The drone's lift frame is a level square with a cast block at each corner. I need the member that joins two corners, once at the front and once at the rear: 2,000 a year.

Measure from its middle, on its axis. At each end a solid tongue 23.2 mm wide and 63.2 mm high reaches in from a shoulder at 112 mm to a tip at 67 mm, and is bonded with epoxy. The tongue has M5 threads in its top and bottom at 79 and 100 mm. Its outward side has M5 threads at 74 and 105 mm, 11 mm below the axis, and at 90 mm, 11 mm above it.

Leads cross level from one side to the other in a 24 mm grommet, at the middle and 17 mm above the axis. At full thrust the corners bend the member with 390 N m in the upright plane. It lives outdoors in pesticide mist.

Tongues that enter both ends call for a hollow section, and bending in the upright plane wants it tall. I take a 6061-T6 box, 70 × 30 mm with 3 mm walls. Its 24 × 64 mm room leaves 0.4 mm round each tongue, which takes up the extrusion's tolerance and becomes the glue line.

The weakest place is the middle, where the 24 mm hole takes metal from both side walls. About 6,400 mm³ of section modulus is left there, so 390 N m gives 61 MPa, far below the yield of about 276.

The length is 224 mm, from shoulder to shoulder. Everything else is 5.5 mm clearance holes: through top and bottom at 79 and 100 mm, and through the outer wall only at 74, 90 and 105 mm. So the piece is sawn from stock, drilled in one jig and anodised against the spray. It needs no milling and no welding that would soften the T6.

The part in OpenSCAD (millimetres):

```openscad
// Cross beam.

$fn = 96;

eps = 0.01;

CLEAR_5 = 5.5;
BEAM_W = 30;
BEAM_H = 70;
BEAM_WALL = 3;
BEAM_END = 112;
BEAM_SCREWS = [79, 100];
FACE_SCREWS = [[74, -11], [90, 11], [105, -11]];  // along and up a beam's outer face
CABLE_HOLE = 24;
CABLE_Z = 17;


module beam_profile() {
    inside = [BEAM_W - 2 * BEAM_WALL, BEAM_H - 2 * BEAM_WALL];
    difference() {
        offset(r = BEAM_WALL) square(inside, center = true);
        square(inside, center = true);
    }
}

// A hole from the outer face at y = BEAM_W / 2, going inwards.
module face_hole(x, z, d, depth) {
    translate([x, BEAM_W / 2 + eps, z])
        rotate([90, 0, 0])
            cylinder(d = d, h = depth + 2 * eps);
}

module beam_holes() {
    for (s = [1, -1]) {
        for (u = BEAM_SCREWS)
            translate([s * u, 0, 0])
                cylinder(d = CLEAR_5, h = BEAM_H + 2 * eps, center = true);
        for (p = FACE_SCREWS)
            face_hole(s * p[0], p[1], CLEAR_5, BEAM_WALL);
    }
}

module cross_beam() {
    difference() {
        rotate([90, 0, 90])
            linear_extrude(height = 2 * BEAM_END, center = true)
                beam_profile();
        beam_holes();
        face_hole(0, CABLE_Z, CABLE_HOLE, BEAM_W);
    }
}

cross_beam();
```
